Keyed to a press's shaft, this drum runs in a band brake and stops the clutch key's tail. Measure rearward from its front face, and across from the shaft's axis as seen from the front.

- Shaft: 55 mm, 16 mm key on top. The next collar sits at 47.8.
- Brake lining: 120 mm bore, 22 wide, centred at 12.3. It drags with 42 N m.
- From 24.8 rearward, tail and cam need the room lower than 14 below the axis.
- Rolled in, the tail lies 10 left and 51 to 59 below, at 35.8 to 47.6. It must stop there, moving left, with an estimated 9 kN.
- To be held at 24.8: a 4 mm spring pin (50 left, 22 below), a 10 mm buffer pin (32.8 right, 34.7 below) and two M5 cam screws (35 and 48 right, 22 below).

15 strokes a minute, 2,000 a day, dry. 200 a year.

Braking and stopping the key ask for different things, so the drum has two zones. The front 24.8 mm are a full ring of 120 mm diameter, and the 22 mm lining stays more than 1 mm inside both edges. One turn against 42 N m makes 264 J of heat. At 15 a minute that is 66 W, which a solid iron drum spreads and sheds.

Behind the ring, the lower part is milled away for tail and cam. The upper part runs on to the collar and gives the keyway its full length.

The stop is a lug, 25 mm long, left standing in the pocket, so no screw or pin takes the blow. The tail strikes it about 17 mm above the floor, which bends its root with 9 x 17 = 150 N m at every stroke. A root radius of 5 mm eases the stress there. Grey iron would be too brittle for such blows, so I turn the drum from continuously cast tube in GJS-600.

The model, in CadQuery:

```python
"""Brake drum."""

import math
import cadquery as cq


def polar(r, angle, about=(0, 0)):
    return about[0] + r * math.cos(math.radians(angle)), about[1] + r * math.sin(math.radians(angle))


def swung(point, angle, about=(0, 0)):
    """A point that is given from `about`, turned anticlockwise round it."""
    return polar(point[1], angle + 90, polar(point[0], angle, about))


DOWEL_GRIP = 0.02  # by which a hole is reamed under its m6 dowel
END_PLAY = 0.2
BEVEL = 1  # edges of cut pieces
PITCH = {5: 0.8}
KEY = {16: (10, 6, 4.3, 0.5)}  # DIN 6885 by width: height, depth in the shaft, in the hub, chamfer
REAR_BOSS_Y = 256
BUSH_FLANGE_T = 4
CLUTCH_SEAT_D = 55
SHAFT_KEY_W = 16
FLY_Y0 = 318
COLLAR_Y0 = FLY_Y0 - 10
ROLL_TURN = 40
ROLL_OVER = 7
ROLL_AT = (0, -CLUTCH_SEAT_D / 2)
ROLL_TAIL = [(-6, -7), (12.2, -31, 8), (16.9, -47.5, 1), (25, -40, 3), (27, -26, 15), (9, 2)]  # from the key's axis; its end is backed off, so that a latch that meets it rolls the key in
DRUM_PIN = (-50, -22)
SPRING_PIN_D = 4
DRUM_D, DRUM_Y, DRUM_POCKET_Y, DRUM_POCKET_Z = 120, REAR_BOSS_Y + BUSH_FLANGE_T + END_PLAY, 285, -14
KEY_STOP_L, KEY_STOP_ANGLE = 25, 151  # a lug of the drum, along the key's spring, takes the blow of the key as it rolls in
KEY_STOP_R, KEY_STOP_CROWN_R, KEY_STOP_ROOT_R = 2, 10, 5
DRUM_PIN_IN = 12
KEY_BUFFER_D = 24
BUFFER_PIN_D = 10
BUFFER_PIN_IN = 18
CAM_T = 10
CAM_SCREWS, CAM_SCREW_M, CAM_SCREW_L = [(35, -22), (48, -22)], 5, 20


def beside(a, b, share, distance):
    """The point at a distance to the right of the line from a to b."""
    return swung((share * math.dist(a[:2], b[:2]), -distance), math.degrees(math.atan2(b[1] - a[1], b[0] - a[0])), a)


KEY_STOP = [swung(at, -ROLL_TURN, ROLL_AT) for at in (beside(*ROLL_TAIL[:2], 0.72, 0), *ROLL_TAIL[1:3])]  # the back of the engaged key's tail
KEY_BUFFER = swung(beside(*ROLL_TAIL[4:], 0.3, KEY_BUFFER_D / 2), ROLL_OVER, ROLL_AT)


def key_stop(floor, depth):
    inner, outer, beyond = KEY_STOP
    back = polar(KEY_STOP_L, KEY_STOP_ANGLE, inner)
    stop = (
        cq.Workplane("XZ", origin=(0, floor, 0))
        .polyline([beyond, outer, inner, back, polar(KEY_STOP_L, KEY_STOP_ANGLE + 90, back)])
        .close()
        .extrude(-depth)
    )
    for (x, z), r in [(outer, KEY_STOP_CROWN_R), (inner, KEY_STOP_R), (back, KEY_STOP_R)]:
        stop = stop.edges(cq.selectors.NearestToPointSelector((x, floor + depth / 2, z))).fillet(r)
    return stop


def tail_room(floor, depth):
    room = (
        cq.Workplane("XZ", origin=(0, floor, 0))
        .moveTo(0, (DRUM_POCKET_Z - DRUM_D) / 2)
        .rect(2 * DRUM_D, DRUM_D + DRUM_POCKET_Z)
        .extrude(-depth)
        .cut(key_stop(floor, depth))
    )
    root = room.faces("<Y").val().innerWires()[0].Edges()
    return room.newObject(root).fillet(KEY_STOP_ROOT_R)


length, floor = COLLAR_Y0 - DRUM_Y, DRUM_POCKET_Y - DRUM_Y
key_top = CLUTCH_SEAT_D / 2 + KEY[SHAFT_KEY_W][2]
thread = CAM_SCREW_L - CAM_T + 2

drum = (
    cq.Workplane("XZ")
    .circle(DRUM_D / 2)
    .circle(CLUTCH_SEAT_D / 2)
    .extrude(-length)
    .edges("%CIRCLE")
    .chamfer(BEVEL)
    .cut(tail_room(floor, length))  # room for the key's tail and spring
)

# A broached keyway, DIN 6885
keyway = cq.Workplane("XZ").moveTo(0, key_top / 2).rect(SHAFT_KEY_W, key_top).extrude(-length)
drum = drum.cut(keyway)

drum = (
    drum.copyWorkplane(cq.Workplane("XZ", origin=(0, floor, 0)))
    .pushPoints([DRUM_PIN])
    .circle(SPRING_PIN_D / 2)
    .cutBlind(DRUM_PIN_IN)
    .pushPoints([KEY_BUFFER])
    .circle((BUFFER_PIN_D - DOWEL_GRIP) / 2)
    .cutBlind(BUFFER_PIN_IN)
    # blind threads, drilled three pitches deeper
    .pushPoints(CAM_SCREWS)
    .circle(CAM_SCREW_M / 2)
    .cutBlind(thread)
    .pushPoints(CAM_SCREWS)
    .circle(round(CAM_SCREW_M - PITCH[CAM_SCREW_M], 1) / 2)
    .cutBlind(thread + 3 * PITCH[CAM_SCREW_M])
)

result = drum
```
